- Foot of a 1.13 kg asteroid rover. It stands on these and pushes off from them, on either face.
- Datum: where the foot's axis crosses the rover's flat outer face.
- It sits in a bore of 3.1 mm in an aluminium frame, leaning outward 25° on one face and 32° on the other. The bore ends 5.5 mm below the datum along the axis; its full round starts 1.8 mm (25°) or 2.1 mm (32°) below.
- Antennas stand 13.0 mm above the face and must not touch flat ground. Nothing may reach more than 20 mm above the face.
- One foot also carries a plastic sleeve, bored 3.1 mm, from 2.2 to 14.7 mm along the axis.
- Load: 45 N square to the face, at the tip.
- Ground at any tilt, abrasive dust, vacuum.
- 40 a year.

The steeper lean decides both length and strength. A pin that stands out 16 mm and ends in a 1.5 mm dome reaches 14.5 × cos 32° + 1.5 = 13.8 mm, so the antennas stay 0.8 mm off flat ground. At 25° it reaches 14.6 mm. One length therefore serves both faces.

The bore sets a 3 mm rod. Across it, 45 N × sin 32° = 23.8 N acts 16.6 mm from the mouth of the full bore: about 400 N mm, or 150 MPa, and 155 with the direct load. 7075-T6 yields at about 500 MPa, three times as much; 6061 would leave less than two.

It is turned from drawn rod, with no change of diameter to concentrate the stress. The full dome gives the same contact at any tilt. The root is 5.4 mm long, which leaves 0.1 mm at the bottom of the bore for setting the tips level while the adhesive hardens. A 0.5 mm chamfer leads it in. The outside is painted.

CAD program (build123d, mm):

```python
"""Pin."""

from build123d import *

PIN_D, PIN_L = 3, 16
PIN_ROOT = 5.4
PIN_LEAD_IN = 0.5


def domed_rod(d, *shoulder):
    with BuildPart() as pin:
        with BuildSketch(Plane.XZ):
            with BuildLine():
                side = Polyline((0, PIN_L), (0, -PIN_ROOT), (d / 2 - PIN_LEAD_IN, -PIN_ROOT), (d / 2, PIN_LEAD_IN - PIN_ROOT), *shoulder, (PIN_D / 2, PIN_L - PIN_D / 2))
                RadiusArc(side @ 1, side @ 0, -PIN_D / 2)
            make_face()
        revolve(axis=Axis.Z)
    return pin.part


result = domed_rod(PIN_D)
```
